This wheel drives a rubber track by the steel bars inside it. It runs in grit, at 25 rpm.

- Track: bars every 72 mm along the cord line, which lies 20.4 outside the track's inner face. Each bar is 28 long in the running direction and 19 high, with round ends, and starts at the inner face. The openings between them are 21 wide across the track.
- The inner face must wrap at radius 140, like the idler's.
- Two rows of guide horns reach 22 inward from that face and stand 30 apart at their tips.
- Travel drive: pilot 160, nine M10 threads on a circle of 184, flange of 204 diameter with its face 12 inboard of the track's middle. Screws of 40 mm go in from outboard and must use the flange's full 16 mm.
- Torque: 1,680 N m either way, so up to 10.5 kN at the cord line.
- Volume: 400 a year.

A cord-line radius of 160.4 mm and a pitch of 72 give exactly fourteen teeth. At 400 a year the teeth are best cast in place: sand casting in 42CrMo4 with 2° of draft from a middle parting, then hardened to 50 HRC.

The pockets have 10 mm root radii for the bars' round ends, and 35° flanks that let a bar leave freely. Their floor lies at 139.9 mm, just under the bars. The tips reach 165 mm, past the cord line. The toothed disc is 20 mm thick, which leaves 0.5 a side in the track's openings. Sand casting holds that thickness only to about ±1 mm, so a disc left as cast can fill the opening and chafe the rubber. So it is cast at 26 mm, with 3 mm of stock on each face, and both faces are turned to 20 mm along with the pad, before the teeth are hardened.

The bolt pad is 24 mm thick, so a 40 mm screw fills the flange's thread. Pad and 160.2 mm bore are turned, and nine 11 mm holes are drilled in a jig. The torque asks for 1,680 / 0.092 / 9 = 2 kN at each screw, which the clamped faces can hold by friction.

CAD program (CadQuery, mm):

```python
"""Sprocket."""

import math
import cadquery as cq

LEAD_IN = 1
DRAFT = 2
CLEAR_HOLE = {8: 9, 10: 11, 12: 13.5, 14: 15}
TEETH = 14
INNER_R = 140
BAR_W = 28
BAR_H = 19
SPROCKET_T, TIP_R, TIP_ROUND, FLANK_ANGLE, POCKET_PLAY = 20, 165, 4, 35, 1
PAD_D, PAD_T, SPROCKET_BORE = 214, 24, 160.2
SPROCKET_BOLT = 10
SPROCKET_BOLTS = 9
SPROCKET_PCD = 184


def tan(degrees):
    return math.tan(math.radians(degrees))


def revolved(points):
    """An outline of (radius, height), revolved about Z."""
    return cq.Workplane("XZ").polyline(points).close().revolve(360, (0, 0, 0), (0, 1, 0))


def both_ways(points):
    """An outline, followed by its mirror image below the first axis."""
    return [*points, *((r, -z) for r, z in reversed(points))]


def sprocket_outline():
    """Fourteen pockets for the track's steel bars, 72 apart along the cord line; one lies on the sketch's +x."""
    root = BAR_H / 2 + POCKET_PLAY / 2
    spread, floor = (BAR_W + POCKET_PLAY) / 2 - root + POCKET_PLAY, INNER_R - 0.1
    corner = spread + root * tan(45 - FLANK_ANGLE / 2)
    mouth = TIP_R + 1
    pocket = both_ways([(floor, corner), (mouth, corner + (mouth - floor) * tan(FLANK_ANGLE))])
    return (
        cq.Sketch()
        .circle(TIP_R)
        .parray(0, 0, 360, TEETH)
        .polygon([*pocket, pocket[0]], mode="s")
        .reset()
        .vertices()
        .filter(lambda v: v.Center().Length < (INNER_R + TIP_R) / 2)
        .fillet(root)
        .reset()
        .vertices()
        .filter(lambda v: math.isclose(v.Center().Length, TIP_R, abs_tol=1e-4))
        .fillet(TIP_ROUND)
        .reset()
    )


# the toothed disc with its bolt pad, drafted from the parting in its middle;
# disc and pad are turned on both faces, before the teeth are hardened
pad, face = PAD_D / 2, PAD_T / 2
sprocket = (
    cq.Workplane(cq.Plane(origin=(0, 0, 0), xDir=(0, 1, 0), normal=(0, 0, 1)))
    .placeSketch(sprocket_outline())
    .extrude(SPROCKET_T / 2, taper=DRAFT)
    .union(revolved([(0, 0), (pad + face, 0), (pad, face), (0, face)]))
    .mirror("XY", union=True)
)

# the travel drive's hub flange: pilot 160, 9 x M10 on a circle of 184
bore = SPROCKET_BORE / 2
sprocket = sprocket.cut(revolved(both_ways([(0, face), (bore + LEAD_IN, face), (bore, face - LEAD_IN)])))
bolt_holes = (
    cq.Workplane("XY")
    .polarArray(SPROCKET_PCD / 2, 0, 360, SPROCKET_BOLTS)
    .circle(CLEAR_HOLE[SPROCKET_BOLT] / 2)
    .extrude(PAD_T, both=True)
)

result = sprocket.cut(bolt_holes)
```
